A small stepper drives a lead screw through a toothed belt, and this part holds the motor and sets the belt. Seen along the motor's axis, with the axis as datum, the screw lies 68 mm away at x = -65.7, y = -17.6 mm. The motor is 28 mm square, weighs 190 g, and has a 22 mm pilot 2 mm high and four M2.5 threads on a 23 mm square. Its pulley begins 4.8 mm from its face.

The part bolts to the end of a side plate with M3 threads at x = -40.2, y = -37.6 and -20.6. A round boss, 17 mm across, stands around the screw in the same plane. Below it, at y = -34.6 to -31.6, the edge of a base sheet reaches 3 mm past that plane, and comes as near as x = -53.3. The motor must move 4.5 mm toward the screw, so that the endless belt goes on, and 2 mm away from it; the belt is set with a 20 N pull. 800 a year.

Motor face and side plate end lie in one plane, so a flat sheet joins them and needs no bend. I cut it by laser from 5052, 3 mm thick: more than the 2 mm pilot, and still 1.8 mm short of the pulley.

The belt is set by sliding the whole plate. Its two slots are 3.4 mm wide, with 6.5 mm between end centres, and are turned 15° to lie along the line between the shafts. The plate then moves straight at the screw, and the belt stays in line.

The left edge is at x = -52. With the plate pushed fully in, that edge still clears the boss by about 0.8 mm. Lower down it steps back to x = -48, or it would run into the base sheet; so it clears that by about 0.9 mm. The pilot hole is 22.2 mm, and the four motor holes are plain 2.9 mm.

Belt pull and motor weight bend the sheet with some 230 N mm. Across the 56 mm between slots and motor that is about 3 MPa, so no rib is needed.

CAD program (FreeCAD, mm):

```python
"""Lift motor plate."""

import math

import FreeCAD as App
import Part
from FreeCAD import Vector

THREADS = {2: (0.4, 2.4, 3.8, 1.5, 4.4), 2.5: (0.45, 2.9, 4.5, 2, 5), 3: (0.5, 3.4, 5.5, 2.5, 6.2), 4: (0.7, 4.5, 7, 3, 7.6)}
FOAM_T, PLATE_T = 3, 3
BEAM_T = 8
BEAM_Y = FOAM_T + PLATE_T
SEAT_Y = BEAM_Y + BEAM_T
RAIL_X = 32
BLOCK_H = 13
PILOT_D = 22
BELT_SLACK, TAKE_UP = 4.5, 2  # the centres close by the first, so that an endless belt passes over flange or hub, and open by the second
LIFT_X, LIFT_Z = -34, 40
CARRIAGE_AT = Vector(RAIL_X, SEAT_Y + BLOCK_H, LIFT_Z)
CARRIAGE_T = 6
LIFT_W = 40
REAR_AT = Vector(LIFT_X, 122, LIFT_Z)
REAR_T = 7
SIDE_AT = Vector(LIFT_X + LIFT_W / 2, CARRIAGE_AT.y + CARRIAGE_T, LIFT_Z)
SIDE_BOTTOM = -26
SIDE_ROW = 5.5
SIDE_END_SCREWS = (-20, -3)
NEMA11_HOLES = 23
LIFT_CENTRES, LIFT_ANGLE, MOTOR_PLATE_T = 68, 15, 3
LIFT_RUN = Vector(math.cos(math.radians(LIFT_ANGLE)), 0, math.sin(math.radians(LIFT_ANGLE)))
LIFT_MOTOR_AT = REAR_AT + Vector(0, REAR_T, 0) + LIFT_RUN * LIFT_CENTRES
MOTOR_PLATE_X, MOTOR_PLATE_TOPS = (-52, 17), (11.5, 17.5)


def outline(*corners):
    """A face through corners (u, v, radius)."""
    points = [Vector(u, v, 0) for u, v, radius in corners]
    arcs = []
    for i, (u, v, radius) in enumerate(corners):
        corner = points[i]
        back = (points[i - 1] - corner).normalize()
        ahead = (points[(i + 1) % len(points)] - corner).normalize()
        half = back.getAngle(ahead) / 2
        reach = radius / math.tan(half)
        middle = corner + (back + ahead).normalize() * (radius / math.sin(half) - radius)
        arcs.append((corner + back * reach, middle, corner + ahead * reach))
    edges = []
    for arc, following in zip(arcs, arcs[1:] + arcs[:1]):
        edges.append(Part.Arc(*arc).toShape())
        edges.append(Part.LineSegment(arc[2], following[0]).toShape())
    return Part.Face(Part.Wire(edges))


def about(middle, width):
    return middle - width / 2, middle + width / 2


def belt_slots(screws, inward):
    """Slots for M3 in a piece that sets a belt; the piece slackens the belt by moving at the angle inward."""
    r = THREADS[3][1] / 2
    slot = Part.Face(Part.Wire([
        Part.LineSegment(Vector(-BELT_SLACK, -r, 0), Vector(TAKE_UP, -r, 0)).toShape(),
        Part.Arc(Vector(TAKE_UP, -r, 0), Vector(TAKE_UP + r, 0, 0), Vector(TAKE_UP, r, 0)).toShape(),
        Part.LineSegment(Vector(TAKE_UP, r, 0), Vector(-BELT_SLACK, r, 0)).toShape(),
        Part.Arc(Vector(-BELT_SLACK, r, 0), Vector(-BELT_SLACK - r, 0, 0), Vector(-BELT_SLACK, -r, 0)).toShape(),
    ]))
    turn = App.Rotation(Vector(0, 0, 1), inward)
    return [slot.transformed(App.Placement(Vector(u, v, 0), turn).toMatrix()) for u, v in screws]


NEMA11_SCREWS = [(u, v) for u in about(0, NEMA11_HOLES) for v in about(0, NEMA11_HOLES)]
MOTOR_PLATE_SLOTS = [(SIDE_AT.x + SIDE_ROW - LIFT_MOTOR_AT.x, LIFT_Z + z - LIFT_MOTOR_AT.z) for z in SIDE_END_SCREWS]

(left, right), (low, top), bottom = MOTOR_PLATE_X, MOTOR_PLATE_TOPS, LIFT_Z + SIDE_BOTTOM - 1 - LIFT_MOTOR_AT.z
up = Vector(0, 0, MOTOR_PLATE_T)
plate = outline((left + 4, bottom, 2), (left + 22, bottom, 3), (right, -top, 3), (right, top, 2), (-right, top, 3), (left + 22, low, 3), (left, low, 1), (left, -top, 2), (left + 4, -top - 5, 2)).extrude(up)
holes = [Part.makeCylinder(PILOT_D / 2 + 0.1, MOTOR_PLATE_T)]
holes += [Part.makeCylinder(THREADS[2.5][1] / 2, MOTOR_PLATE_T, Vector(u, v, 0)) for u, v in NEMA11_SCREWS]
holes += [slot.extrude(up) for slot in belt_slots(MOTOR_PLATE_SLOTS, 180 + LIFT_ANGLE)]
plate = plate.cut(holes)

result = plate
Part.show(result)
```
